Front corner panel of a flared, folding grain tank extension; 400 a year. From the middle of the frame's top inner edge:
- Frame edge 742 mm long; slope 27°, reaching 580 mm out, with an upright rim 50 mm high.
- Straight panels adjoin at 45° in plan, on lines from ±371 mm leaning out 20.3° in the sheet. They close onto this panel and are locked to it by 12 mm studs, 294 and 590 mm up each line, 30 mm beyond it. They fold away first.
- Hinge brackets centred at ±196 mm. Under them, plates with 5 × 20 mm tabs, ±261 mm out and 30 mm up the slope.
- Stiffening angles: 5 mm rivets every 138 mm from 33 mm up, alternately 356 and 337 mm out.
- Lanyard rivets, 6.35 mm, 408 mm out, 464 mm up.

The driver needs a view 150 mm wide and 220 mm high, through a pane in rubber strip with a 4 mm web. Rain must drain. Wheat load 1400 N.

Since the straight panels close onto this one, the laps belong here. Each side has a wing, folded up 20° so that it lies flat under its neighbour. It starts 30 mm above the foot and widens from 15 to 70 mm. The 12.2 mm stud holes are in it. At the top it turns up into a tab, 25 mm wide, that laps the outside of the neighbour's rim.

The sheet is 2 mm S355, laser cut and folded; all the holes come with the blank. The rim has a 50 mm leg, a 30 mm flange and a 15 mm lip against bowing. Its flange is cut back at both ends so the straight panels can swing past.

The window opening is 284 mm high and widens upward like the panel, though less: from 200 to 266 mm before its corners are rounded. Inside a 26 mm wide strip that leaves a view 254 mm high, and the 150 × 220 mm asked for fits between its rounded corners. Four slots of 40 × 2 mm near the foot drain rain and hold wheat back, though small rapeseed can pass.

The model, in CadQuery:

```python
"""Window corner."""

from itertools import pairwise
from math import asin, atan, cos, degrees, radians, sin, sqrt, tan
import cadquery as cq

HANDS = (-1, 1)
SHEET = 2
HEAVY = 4
LUG_T = 5
BEND = 3
CORNER_CUT = 525
DIAGONAL = CORNER_CUT / sqrt(2)
MITRE = tan(radians(22.5))
SLOPE, RUN = 27, 580
RIM_LEG, RIM_FLANGE, RIM_LIP, RIM_BACK = 50, 30, 15, 8
FOOT_GAP, FOOT_DROP, FOOT_LIP = 4, 20, 12  # the joggle that stiffens the foot
CORNER_LIP_BACK = 12
SIN, COS, TAN = sin(radians(SLOPE)), cos(radians(SLOPE)), tan(radians(SLOPE))
RISE = RUN * TAN
TOP = RISE + RIM_LEG
SETBACK = tan(radians(90 - SLOPE) / 2)  # of a bend from the slope to upright, for each mm of radius
SLOPED = cq.Location((0, 0, 0), (1, 0, 0), SLOPE)  # the sheet's underside, y up the slope
RIM = (0, RUN, TOP)  # the rim's top outer edge
DRAIN_L, DRAIN_W, DRAIN_OUT, DRAIN_UP = 40, 2, 108, 42
TAPER = COS * MITRE
SEAM = degrees(atan(TAPER))  # a seam's lean in the sheet
CREASE = 2 * asin(SIN * sin(radians(22.5)))  # between neighbouring panels, in radians
CREASE_IN = SHEET / sin(CREASE)  # from the mitre to the wing's crease
SEAM_GAP = 1
WING_FROM, WING_TO, WING_FOOT, WING_TOP, WING_R = 30, 650, 15, 70, 10  # the lap under the straight panel
TAB_W, TAB_GAP = 25, 1  # the wing's end turns up round the straight panel's rim
STUDS_UP, STUD_IN = (294, 590), 24
STUD_SEAT = 12.2
TETHER = (408, 464)
TETHER_HOLE = 6.7
CORNER_HINGE = 196
SADDLE_W = 134
EAR = (SADDLE_W - HEAVY) / 2
GUSSET_TAB = (30, 20)
GUSSET_PLAY = 0.2
RIB_AT = 318
RIB_UP = 309
RIVET_HOLE = 5.4
RIVET_PITCH = 138
RIVET_ROWS = (38, 19)
RIVETS = [(RIVET_ROWS[k % 2], k * RIVET_PITCH) for k in range(-2, 3)]
WINDOW_UP, WINDOW_H, WINDOW_TOP, WINDOW_FOOT, WINDOW_R = 346, 280, 262, 196, 55  # on the seal's middle line
SEAL_WEB = 4


def folded(points, t, radius=BEND):
    """Section of a bent sheet: the points run along one face, and the metal lies to their left."""
    face = [cq.Vector(p) for p in points]
    along = [(b - a).normalized() for a, b in pairwise(face)]
    left = [cq.Vector(-d.y, d.x) for d in along]
    back = [p + (a + b) * (t / (1 + a.dot(b))) for p, a, b in zip(face, left[:1] + left, left + left[-1:])]
    section = cq.Sketch().polygon([*face, *back[::-1], face[0]])
    for p, q, a, b in zip(face[1:], back[1:], left, left[1:]):
        inner, outer = (q, p) if a.cross(b).z > 0 else (p, q)
        section = round_off(section, inner, radius)
        section = round_off(section, outer, radius + t)
    return section


def round_off(sketch, corner, radius):
    """Rounds the corner of the sketch that lies at this point."""
    return sketch.vertices(cq.selectors.NearestToPointSelector(corner.toTuple())).fillet(radius).reset()


def wing(hand):
    """A wing's upper face on a corner panel: y runs up the crease."""
    seam = SLOPED * cq.Location((hand * DIAGONAL, 0, 0), (0, 0, 1), -hand * SEAM)
    return seam * cq.Location((hand * SHEET / tan(CREASE), 0, SHEET), (0, 1, 0), -hand * degrees(CREASE))


def arm(hand):
    """A frame arm's axes, from its corner's."""
    return cq.Location((hand * DIAGONAL, 0, 0), (0, 0, 1), -45 * hand)


def panel(half, lips):
    """Sloping sheet with a joggled foot and a folded rim, and the rim's half length; half is taken at the frame's edge."""
    knee = cq.Vector(-FOOT_GAP, -FOOT_GAP * TAN)
    heel = knee - cq.Vector(0, FOOT_DROP / COS)
    low = -FOOT_GAP / COS + BEND * SETBACK  # where the flat meets the foot's bend
    high = RUN / COS - (BEND + SHEET) * SETBACK + BEND * COS  # the seam's edge runs on through the knee
    rim = half + high * TAPER
    section = folded(
        [
            heel - cq.Vector(COS, SIN) * FOOT_LIP,
            heel,
            knee,
            (RUN, RISE),
            (RUN, TOP),
            (RUN - RIM_FLANGE, TOP),
            (RUN - RIM_FLANGE, TOP - RIM_LIP),
        ],
        SHEET,
    )
    end = (
        cq.Workplane(cq.Plane(SLOPED))
        .polyline([(lips, -RIM_LEG), (rim, -RIM_LEG), (rim, high), (half + SHEET * TAPER, SHEET), (lips, low)])
        .close()
        .extrude(FOOT_DROP, both=True)
    )
    sheet = cq.Workplane("YZ").placeSketch(section).extrude(rim, both=True).cut(end).cut(end.mirror("YZ"))
    return sheet, rim


def wing_flap(setback):
    """The right wing with its crease; its end turns up into a tab that is welded to the corner's leg and laps the straight panel's."""
    lean = radians(SEAM)

    def along(x, up):
        x += CREASE_IN
        return cq.Vector(x * cos(lean) - up * sin(lean), x * sin(lean) + up * cos(lean))

    def crease_at(y):
        return (y - along(setback, 0).y) / cos(lean)

    out = RUN + TAB_GAP
    knee = out / COS - BEND * SETBACK
    edge, tip = along(setback, crease_at(knee + BEND * COS)), along(WING_TOP, WING_TO)
    tab = [(edge.x + TAB_W, knee - BEND), (edge.x + TAB_W, knee + RIM_LEG), (edge.x, knee + RIM_LEG), edge]
    start = along(setback, WING_FROM)
    outline = cq.Sketch().polygon([start, along(WING_FOOT, WING_FROM), tip, *tab, start])
    outline = (
        round_off(outline, tip, WING_R)
        .push([along(STUD_IN, up).toTuple()[:2] for up in STUDS_UP])
        .circle(STUD_SEAT / 2, mode="s")
        .reset()
    )
    blank = cq.Workplane(cq.Plane(arm(1) * SLOPED)).placeSketch(outline).extrude(RIM_LEG, both=True)
    crease = (
        cq.Workplane(cq.Plane(wing(1) * cq.Location((0, WING_FROM, 0), (1, 0, 0), 90)))
        .placeSketch(folded([(SHEET, 0), (0, 0), (-SHEET * cos(CREASE), SHEET * sin(CREASE))], SHEET))
        .extrude(WING_FROM - crease_at(knee) + SEAM_GAP)
    )
    return (
        cq.Workplane(cq.Plane(arm(1) * cq.Location(cq.Plane.YZ())))
        .placeSketch(folded([(out, TOP - BEND - SHEET), (out, out * TAN), (0, 0)], SHEET))
        .extrude(RUN, both=True)
        .intersect(blank)
        .union(crease)
    )


def make_rear_corner():
    setback = BEND * tan(CREASE / 2)
    sheet, rim = panel(DIAGONAL + (SHEET / tan(CREASE) - setback) / cos(radians(SEAM)), DIAGONAL - CORNER_LIP_BACK)
    flap = wing_flap(setback)

    # the flange is cut back, so that the straight panels swing past it
    a, b = SHEET + BEND, RIM_FLANGE - SHEET - BEND
    cutback = (
        cq.Workplane("XY", origin=RIM)
        .polyline([
            (rim, -a),
            (rim - RIM_BACK, -a),
            (rim - RIM_FLANGE, -b),
            (rim - RIM_FLANGE, -RIM_FLANGE),
            (rim, -RIM_FLANGE),
        ])
        .close()
        .extrude(-RIM_LIP)
    )
    ends = (
        cq.Workplane("XY", origin=RIM)
        .pushPoints([(hand * rim, 0) for hand in HANDS])
        .rect(2 * RIM_BACK, RIM_FLANGE)
        .extrude(-2 * BEND)
    )
    holes = (
        cq.Workplane(cq.Plane(SLOPED))
        .pushPoints([(hand * (RIB_AT + x), RIB_UP + y) for hand in HANDS for x, y in RIVETS])
        .circle(RIVET_HOLE / 2)
        .pushPoints([(hand * TETHER[0], TETHER[1]) for hand in HANDS])
        .circle(TETHER_HOLE / 2)
        .pushPoints([(hand * CORNER_HINGE + k * DRAIN_OUT, DRAIN_UP) for hand in HANDS for k in HANDS])
        .slot2D(DRAIN_L, DRAIN_W)
        # for the gusset's tab, under the saddle's ear
        .pushPoints([(hand * (CORNER_HINGE + EAR), GUSSET_TAB[0]) for hand in HANDS])
        .rect(LUG_T + GUSSET_PLAY, GUSSET_TAB[1] + GUSSET_PLAY)
        .extrude(SHEET)
    )
    return (
        sheet.cut(cutback)
        .cut(cutback.mirror("YZ"))
        .cut(ends)
        .union(flap)
        .union(flap.mirror("YZ"))
        .cut(holes)
    )


def window(grow):
    """The opening in the sheet: the seal's middle line, grown all round."""
    a, b, h = WINDOW_FOOT / 2, WINDOW_TOP / 2, WINDOW_H / 2
    return (
        cq.Workplane(cq.Plane(SLOPED * cq.Location((0, WINDOW_UP, 0))))
        .polyline([(-a, -h), (a, -h), (b, h), (-b, h)])
        .close()
        .offset2D(-WINDOW_R)
        .offset2D(WINDOW_R + grow)
        .extrude(SHEET)
    )


result = make_rear_corner().cut(window(SEAL_WEB / 2))
```
